The wire feeder of a welding robot rides behind the elbow. This part carries it out from a pad on the elbow casting.

Datum: the elbow's axis and the forearm's middle plane; x to the left, y backward.

- Pad: level, at z 100, from x −58 to 3, ending at y 62, with M8 threads at x −44 and −14, y 8 and 46.
- Right of the pad, the screw heads of the elbow's reducer stand out to x −84 and reach up to z 77.
- On top lies an insulating plate, screwed from below by M6 at x −56 and −2, y 175 and 335.
- The feeder's own screws are live. Their 15 mm washers lie at x −42 and −4, y 205 and 305, and need 4 mm of air all round.
- Load: 150 N at y 254.
- The lower arm turns past at x −94.
- The feeder clears that arm narrowly, so the bracket may shift at most 0.3 mm sideways on the pad.
- 400 a year.

The feeder hangs 192 mm beyond the pad. A flat 4.76 mm plate 100 mm wide would be strong enough, but would sag 150 × 192³ / (3 × 205,000 × 899) = 1.9 mm. So both long edges are bent down, which makes a channel 33 mm deep with some seventy times the stiffness, and the sag falls below 0.1 mm.

It is laser-cut and bent from mild steel, 374 mm long and 119.5 wide over the bends. The flanges straddle the pad, and the right one passes between the reducer's screw heads, 1 mm away, and the turning arm, 4 mm away.

The holes differ by their job. Those on the pad are 8.4 mm for M8, a close fit that allows only 0.2 mm sideways on the pad. The screws lie 24 mm from their middle, so the same play can also turn the bracket and swing the feeder's rear end by 0.2 / 24 × 328 = 2.7 mm; the feeder passes the arm with 8 mm, so it still clears. The insulating plate's are an ordinary 6.6. Round the live screws they are 25 mm: 15 for the washer, and 4 of air and 1 for play on each side. The washer can shift 0.2 mm on its screw, the feeder 0.3 on the insulating plate and the plate 0.3 on the bracket, 0.8 in all. Holes of 23 mm would leave nothing for that, and the air would come down to 3.2 mm; with 25 mm at least 4.2 mm remain.

Powder coating protects it, but is not counted as insulation.

The part in OpenSCAD (millimetres):

```openscad
// Feeder bracket.

$fn = 96;
eps = 0.01;

CLEARANCE_M6 = 6.6;

PLATE = 4.76;
FEEDER_PAD = 100;
FEEDER_PAD_SCREWS = [for (x = [-44, -14], y = [8, 46]) [x, y]];
RAIL_NEAR = -80;
RAIL_FAR = 14;
RAIL_FRONT = -6;
RAIL_BACK = 368;
RAIL_BEND = 5;
RAIL_STRAIGHT = 23;
RAIL_TOP = FEEDER_PAD + PLATE;
AIR_GAP = 4;
AIR_PLAY = 1; // washer, feeder and insulating plate can shift by 0.8 together
INSULATOR_SCREWS = [for (x = [-56, -2], y = [175, 335]) [x, y]];
FEEDER_THREADS = [for (x = [-48, -10], y = [205, 305]) [x, y]];
// the feeder stands aside from the forearm's middle plane, on a bracket with close-fitting holes, so that its door passes the lower arm
FEEDER_SHIFT = 6;
PAD_HOLE = 8.4;
FEEDER_SCREWS = [for (p = FEEDER_THREADS) [p.x + FEEDER_SHIFT, p.y]];

// Area under a skin with rounded upper corners, in x and z.
module arch(radius, drop) {
    left = RAIL_NEAR;
    right = RAIL_FAR + FEEDER_SHIFT;
    bend_z = FEEDER_PAD - RAIL_BEND;
    hull() {
        for (x = [left, right])
            translate([x, bend_z])
                circle(r = radius);
        translate([left - radius, bend_z - drop])
            square([right - left + 2 * radius, drop]);
    }
}

module folded_plate() {
    translate([0, RAIL_BACK, 0])
        rotate([90, 0, 0])
            linear_extrude(RAIL_BACK - RAIL_FRONT)
                difference() {
                    arch(RAIL_BEND + PLATE, RAIL_STRAIGHT);
                    arch(RAIL_BEND, RAIL_STRAIGHT + eps);
                }
}

module holes(points, d) {
    for (p = points)
        translate([p.x, p.y, FEEDER_PAD - eps])
            cylinder(d = d, h = PLATE + 2 * eps);
}

difference() {
    folded_plate();
    holes(FEEDER_PAD_SCREWS, PAD_HOLE);
    holes(INSULATOR_SCREWS, CLEARANCE_M6);
    holes(FEEDER_SCREWS, 15 + 2 * (AIR_GAP + AIR_PLAY));
}
```
